- Stiffens the top of a welding table lengthwise, from below.
- Datum: underside of the 19.5 mm top, and the table's end, 1,000 mm from the other end.
- Two end skirts with inner faces 961 mm apart; they reach 180.5 mm below the datum and hide what lies behind them.
- Two cross ribs, 8 mm thick, 300 and 700 mm from the end. They are 120 mm deep and open from the top down to half their depth.
- Each skirt has a 28 mm clamping hole in line with this rib, 80.5 mm below the datum. A bolt needs 40 mm of free depth and height behind it.
- Load: 3.1 kN, spread along the length.
- Welding heat and spatter. 300 a year.

This is a flat bar with openings, so it is laser cut from 8 mm S355, the same grade as the top and skirts.

It fills the 961 mm between the skirts and is 120 mm deep, like the cross ribs. Slots of 8.6 mm, 60 mm high and open at the bottom, drop over them, so the grid locks together before welding.

The slots are the weakest place. There the load gives about 308,000 N mm, and the remaining 60 x 8 mm has a modulus of 4,800 mm³: 64 MPa, even without the help of the top plate.

At each end a notch 50 mm deep and 44 mm high leaves room for the clamping bolt. Three long openings 60 mm high, one between the crossings and one on either side of them, take out 2.2 kg where the steel works least. They leave 30 mm above and below, and about 36 mm of full web on each side of a crossing slot.

The model, in FreeCAD:

```python
"""Long rib. x runs from the table's end, y up from the rib's lower edge; the top's underside is at y = 120."""

import FreeCAD as App
import Part
from FreeCAD import Vector

TABLE_L = 1000
GRID = 100
TABLE_T = 19.5
RIB_T = 8
RIB_SLOT = 8.6
RIB_H = 120
RIB_YS = (300, 700)
RIB_NOTCH, RIB_WEB = (50, 44), 40  # room for a clamping bolt behind the skirt's hole


def block(x0, x1, y0, y1, z0, z1):
    return Part.makeBox(x1 - x0, y1 - y0, z1 - z0, Vector(x0, y0, z0))


def slot(x0, x1, y, height, thickness):
    r = height / 2
    a, b = x0 + r, x1 - r
    wire = Part.Wire([
        Part.LineSegment(Vector(a, y - r, 0), Vector(b, y - r, 0)).toShape(),
        Part.Arc(Vector(b, y - r, 0), Vector(x1, y, 0), Vector(b, y + r, 0)).toShape(),
        Part.LineSegment(Vector(b, y + r, 0), Vector(a, y + r, 0)).toShape(),
        Part.Arc(Vector(a, y + r, 0), Vector(x0, y, 0), Vector(a, y - r, 0)).toShape(),
    ])
    return Part.Face(wire).extrude(Vector(0, 0, thickness))


length = TABLE_L
crossings = RIB_YS
notch_from = 0

stations = (TABLE_T + RIB_NOTCH[0], *crossings, length - TABLE_T - RIB_NOTCH[0])
rib = block(TABLE_T, length - TABLE_T, 0, RIB_H, 0, RIB_T)
cuts = []
for x in crossings:
    cuts.append(block(x - RIB_SLOT / 2, x + RIB_SLOT / 2, notch_from, RIB_H / 2, 0, RIB_T))
for a, b in zip(stations, stations[1:]):
    cuts.append(slot(a + RIB_WEB, b - RIB_WEB, RIB_H / 2, RIB_H / 2, RIB_T))
y = RIB_H + TABLE_T - GRID
for x in (TABLE_T, length - TABLE_T):
    notch = block(x - RIB_NOTCH[0], x + RIB_NOTCH[0], y - RIB_NOTCH[1] / 2, y + RIB_NOTCH[1] / 2, 0, RIB_T)
    cuts.append(notch.makeFillet(8, [e for e in notch.Edges if e.BoundBox.ZLength > RIB_T / 2]))
for c in cuts:
    rib = rib.cut(c)

result = rib.removeSplitter()
Part.show(result)
```
